Under each motor of a spraying drone hangs a bar with two nozzles, and this part is the post that carries it, 1,600 times a year. The datum lies on the underside of the motor mount, 27 mm inward along the arm from the motor's axis. From there the mount has M4 threads at (±11, ±17) mm, the first along the arm, in two ribs 9 mm wide; the flange bears on these alone, with 25 mm open between them; the bar's seat is 112 mm below, with 24 internal splines, 4.5 mm long between radii of 8.4 and 9.4 mm, under a 19.2 mm bore, and an M5 screw from below holds it up, so that the crew can lower the bar and reset it in 15° steps. Someone may push a nozzle with 100 N, 188 mm out from the post and 248 mm below the mount, and farm chemicals run down it.

A 100 N push at the nozzle bends the post's top by 24.8 N·m. A tube 23 mm outside with a 2.5 mm wall has 746 mm³, so the stress is 33 N/mm². Glass-filled nylon carries that, resists the chemicals, and lets splines, tube and flange come from one injection mould. A sharp corner between the tube and the flange's underside, though, could raise the stress there about threefold, to 100 N/mm², and that is all that such nylon bears when damp. The corner therefore has a 2 mm radius, which keeps the rise to about twofold, or 66 N/mm².

The outside tapers to 19 mm at the lower end, which frees both the mould and the long core and still fits the bar's bore. The flange is 33 × 45 mm and 4 mm thick, just enough to surround the four screws. It bends beside the screws, and that has to be tested.

The same push twists the bar with 18.8 N·m, which is 89 N on each of 24 splines. An M5 thread cut in nylon would wear out with the resetting. A boss inside the lower end therefore has a moulded 6 mm hole for a brass insert.

CAD program (FreeCAD, mm):

```python
"""Stalk. Its splined end keeps the bar from turning; a brass insert in it takes the screw that holds the bar up."""

import math
import FreeCAD as App
import Part
from FreeCAD import Vector

UP = Vector(0, 0, 1)
DOWN = Vector(0, 0, -1)
SIDES = (1, -1)
CLEAR = {3: 3.4, 4: 4.5, 5: 5.5, 6: 6.6}


def sin(angle):
    return math.sin(math.radians(angle))


def cos(angle):
    return math.cos(math.radians(angle))


def tan(angle):
    return math.tan(math.radians(angle))


def polar(radius, angle):
    return radius * cos(angle), radius * sin(angle)


RIB_Y = 17
STALK_SCREWS = [(x, side * RIB_Y) for x in (-11, 11) for side in SIDES]
STALK_L = 112
STALK_D = 23
STALK_END_D = 19
STALK_FLANGE = 4
STALK_FILLET = 2  # between tube and flange, where the bending is greatest
MOULD_WALL = 2.5
DRAFT = 1
SPLINES = 24  # between stalk and cup
SPLINE_R = (8.3, 9.3)  # root and tip
SPLINE_L = 5
STALK_INSERT = (5, 6, 10)  # thread, across, long


def rounded_rectangle(x, y, radius, z):
    """A wire around the Z axis, from half its width, half its length and its corner radius."""
    edges = []
    a, b = x - radius, y - radius
    centres = [(a, b), (-a, b), (-a, -b), (a, -b)]
    arcs = []
    for k, (u, v) in enumerate(centres):
        arcs.append([Vector(u, v, z) + Vector(*polar(radius, 90 * k + turn), 0) for turn in (0, 45, 90)])
    for k, (start, middle, end) in enumerate(arcs):
        edges.append(Part.Arc(start, middle, end).toShape())
        edges.append(Part.LineSegment(end, arcs[(k + 1) % 4][0]).toShape())
    return Part.Wire(edges)


def cored(at, along, d, depth):
    """A moulded pilot hole, with draft."""
    return Part.makeCone(d / 2 + depth * tan(DRAFT) / 3, d / 2 - depth * tan(DRAFT) / 3, depth, at, along)


def inset(corners, by):
    """The corners of a counter-clockwise outline, moved inward."""
    points, moved = [Vector(*c, 0) for c in corners], []
    for k, point in enumerate(points):
        before = (point - points[k - 1]).normalize()
        after = (points[(k + 1) % len(points)] - point).normalize()
        left = Vector(-before.y - after.y, before.x + after.x, 0) * (by / (1 + before.dot(after)))
        moved.append(point + left)
    return moved


STALK_BOSS = (STALK_INSERT[1] / 2 + MOULD_WALL, STALK_INSERT[2] + 2)  # radius, high
STALK_CORNER = (STALK_SCREWS[-1][0] + 5.5, RIB_Y + 5.5, 5)
SPLINE = [polar(SPLINE_R[tip], (k + part) * 360 / SPLINES) for k in range(SPLINES) for part, tip in ((-0.4, 0), (-0.1, 1), (0.1, 1), (0.4, 0))]


def splines(z, length):
    wires = []
    for up in (0, length):
        points = [p + Vector(0, 0, z + up) for p in inset(SPLINE, -up * tan(DRAFT))]
        wires.append(Part.makePolygon(points + points[:1]))
    return Part.makeLoft(wires, True, True)


# flange
taper = STALK_FLANGE * tan(2 * DRAFT)
flange = Part.makeLoft(
    [rounded_rectangle(*STALK_CORNER, 0), rounded_rectangle(*[c - taper for c in STALK_CORNER], -STALK_FLANGE)],
    True, True,
)

# tube
tube = Part.makeCone(
    STALK_END_D / 2, STALK_D / 2, STALK_L - SPLINE_L - STALK_FLANGE, Vector(0, 0, SPLINE_L - STALK_L)
)
stalk = flange.fuse(tube).removeSplitter()
root = [
    e for e in stalk.Edges
    if isinstance(e.Curve, Part.Circle)
    and abs(e.Curve.Radius - STALK_D / 2) < 1e-4
    and abs(e.Curve.Center.z + STALK_FLANGE) < 1e-4
]
stalk = stalk.makeFillet(STALK_FILLET, root)
stalk = stalk.fuse(splines(-STALK_L, SPLINE_L)).removeSplitter()

# room inside, around the boss for the insert
floor = SPLINE_L + 1.5 - STALK_L
room = Part.makeCone(STALK_END_D / 2 - MOULD_WALL + 0.1, STALK_D / 2 - MOULD_WALL, -floor, Vector(0, 0, floor))
boss = Part.makeCone(STALK_BOSS[0] + 0.15, STALK_BOSS[0], STALK_BOSS[1] - STALK_L - floor, Vector(0, 0, floor))
stalk = stalk.cut(room.cut(boss))

# holes
for x, y in STALK_SCREWS:
    stalk = stalk.cut(Part.makeCylinder(CLEAR[4] / 2, STALK_FLANGE, Vector(x, y, 0), DOWN))
stalk = stalk.cut(cored(Vector(0, 0, -STALK_L), UP, STALK_INSERT[1], STALK_BOSS[1]))

result = stalk.removeSplitter()
Part.show(result)
```
